A drone's payload hangs in a removable cabin under the belly: a floor between two side plates, inside a thin formed cover. The front end needs a wall that holds the side plates apart and the cover in shape.

Interfaces, in mm, y from the mid-plane, z from the ground:
- The cover starts at x 520; its inside there is just under 138 in half width, with its floor at z 131.
- The fuselage's bulkhead ends at x 516 and must not be touched when the cabin is lowered.
- Top of the cabin: z 256.
- Side plates: 4 thick, inner faces at y ±98.05; their front tabs are 30 high, centred at z 222.
- The fuselage's lugs, which the cabin hangs on, reach down between the side plates; their outer faces are at y ±98.
- Side load: 5 kg of payload with the aircraft laid on its side, 49 N at x 656, shared with a rear wall at x 855.
- Yearly need: 120.

With about 30 N to carry, stiffness in its own plane matters more than strength. I use 4 mm plywood, laser-cut to the cover's inside outline less 0.15 mm for glue, and cut off level at z = 256.

The front face stands at x = 521, 1 mm behind the cover's edge, so the wall is 5 mm clear of the bulkhead and cannot catch as the cabin goes up or down. Two slots take the side plates' tabs. They leave each plate 0.1 mm to move either way, and the cabin's fit on the fuselage's lugs has only 0.05 mm a side, so the slots alone don't fix the plates' distance. The plates are glued with the lugs between them, which does.

A window of 140 x 64 mm with 24 mm corners saves weight. It leaves 19 mm above and about 42 mm below, and stops 28 mm short of each slot, so the wall still works as a closed frame.

The model, in FreeCAD:

```python
"""Cabin front wall, drawn flat: x here is the drone's y, y is its height z from the ground, and z runs aft from the front face at the drone's x 521."""

import math
import FreeCAD as App
import Part
from FreeCAD import Vector

BOND = 0.15
PLY = 4
SLOT_PLAY = 0.2  # in all: 0.1 on each side of a tab in its slot
NOSE_Z = 204
PITOT_D = 10
COLLAR_R = PITOT_D / 2 + BOND
HULL_ROWS = [
    *((x, COLLAR_R, NOSE_Z - COLLAR_R, NOSE_Z + COLLAR_R, 2, 2) for x in (0, 6)), (10, 9, 195, 213, 2, 2), (15, 19, 186, 226, 2, 2), (28, 35, 173, 248, 2, 2), (65, 60, 157, 286, 2.1, 2.2),
    (125, 85, 144, 323, 2.1, 2.3), (200, 105, 137, 351, 2.2, 2.4), (300, 123, 133, 374, 2.2, 2.4), (420, 134, 131, 387, 2.2, 2.4),
    (560, 138, 131, 393, 2.2, 2.4), (720, 138, 132, 394, 2.2, 2.4), (890, 131, 142, 392, 2.2, 2.4), (1060, 115, 164, 387, 2.2, 2.3),
    (1220, 96, 195, 380, 2.2, 2.2), (1440, 67, 245, 368, 2.1, 2.1), (1600, 47, 267, 355, 2, 2), (1690, 37, 273, 347, 2, 2),
    (1735, 34, 275, 343, 2, 2), (1790, 34, 275, 343, 2, 2)]
CABIN_X0, CABIN_X1, CABIN_TOP = 520, 860, 256
LONGERON_Y = 94
TAB = 30


def sin(degrees):
    return math.sin(math.radians(degrees))


def cos(degrees):
    return math.cos(math.radians(degrees))


def spline(points):
    """A closed curve through points at even parameters."""
    curve = Part.BSplineCurve()
    curve.interpolate(Points=points, PeriodicFlag=True, Parameters=[float(k) for k in range(len(points) + 1)])
    return curve.toShape()


class Hull:
    """A smooth body along x through rows (x, half width, bottom, top, fullness above, fullness below), widest at mid.

    Flat sides lean in from there by the draft.
    """
    ROUND = 32  # points round a section

    def __init__(self, rows, mid=None, draft=0):
        self.rows, self.mid, self.draft = rows, mid, draft
        steps = [math.hypot(b[0] - a[0], b[1] - a[1]) for a, b in zip(rows, rows[1:])]
        self.run = [0]
        for step in steps:
            self.run.append(self.run[-1] + step)
        rates = [[(v - u) / h for u, v in zip(a, b)] for a, b, h in zip(rows, rows[1:], steps)]
        inner = [[math.copysign(min(abs((p * k + q * h) / (h + k)), 3 * abs(p), 3 * abs(q)), p) if p * q > 0 else 0 for p, q in zip(a, b)]
                 for a, b, h, k in zip(rates, rates[1:], steps, steps[1:])]
        self.slopes = [rates[0], *inner, rates[-1]]

    def row(self, s):
        k = min(max(sum(r <= s for r in self.run) - 1, 0), len(self.rows) - 2)
        h = self.run[k + 1] - self.run[k]
        t = (s - self.run[k]) / h
        return [(1 + 2 * t) * (1 - t) ** 2 * a + t * (1 - t) ** 2 * h * p + t * t * (3 - 2 * t) * b + t * t * (t - 1) * h * q
                for a, b, p, q in zip(self.rows[k], self.rows[k + 1], self.slopes[k], self.slopes[k + 1])]

    def station(self, x):
        """How far along the outline x lies."""
        low, high = 0, self.run[-1]
        while high - low > 1e-6:
            low, high = ((low + high) / 2, high) if self.row((low + high) / 2)[0] < x else (low, (low + high) / 2)
        return low

    def point(self, s, angle):
        x, half, z0, z1, above, below = self.row(s)
        mid = self.mid or (z0 + z1) / 2
        n, high = (above, z1 - mid) if sin(angle) > 0 else (below, mid - z0)
        r = (abs(cos(angle)) ** n + abs(sin(angle)) ** n) ** (-1 / n)
        rise = high * r * sin(angle)
        return Vector(x, (half - abs(rise) * sin(self.draft)) * r * cos(angle), mid + rise)

    def normal(self, s, angle):
        return (self.point(s, angle + 0.1) - self.point(s, angle - 0.1)).cross(self.point(s + 0.1, angle) - self.point(s - 0.1, angle)).normalize()

    def ring(self, s, out=0.0):
        angles = [360 * k / self.ROUND for k in range(self.ROUND)]
        return [self.point(s, a) + self.normal(s, a) * out for a in angles]

    def frame(self, x, thick, glue=BOND):
        """The outline, in y and z, of a bulkhead from x to x + thick."""
        rings = [self.ring(self.station(v), -glue) for v in (x, x + thick)]
        mid = rings[0][0].z
        points = [min(pair, key=lambda p: math.hypot(p.y, p.z - mid)) for pair in zip(*rings)]
        return Part.Face(Part.Wire([spline([Vector(p.y, p.z, 0) for p in points])]))


HULL = Hull(HULL_ROWS)


def windows(places, w, h, r=0):
    """Windows, or slots for tabs, as solids to cut from the wall."""
    if not r:
        w, h = w + SLOT_PLAY, h + SLOT_PLAY
    solids = []
    for px, py in places:
        solid = Part.makeBox(w, h, PLY + 2, Vector(px - w / 2, py - h / 2, -1))
        if r:
            solid = solid.makeFillet(r, [e for e in solid.Edges if e.BoundBox.ZLength > 1])
        solids.append(solid)
    return solids


def pair(y, z):
    return [(-y, z), (y, z)]


LONGERON_OUT = LONGERON_Y + PLY
CABIN_WALL_Y = LONGERON_OUT + 0.05
CABIN_ENDS = (CABIN_X0 + 1, CABIN_X1 - 1 - PLY)
CABIN_TAB_Z = 222
x = CABIN_ENDS[0]

end = HULL.frame(x, PLY).extrude(Vector(0, 0, PLY))
end = end.cut([
    *windows([(0, CABIN_TOP + 100)], 300, 200),
    *windows(pair(CABIN_WALL_Y + PLY / 2, CABIN_TAB_Z), PLY, TAB),
    *windows([(0, 205)], 140, 64, 24),
])

result = end
Part.show(result)
```
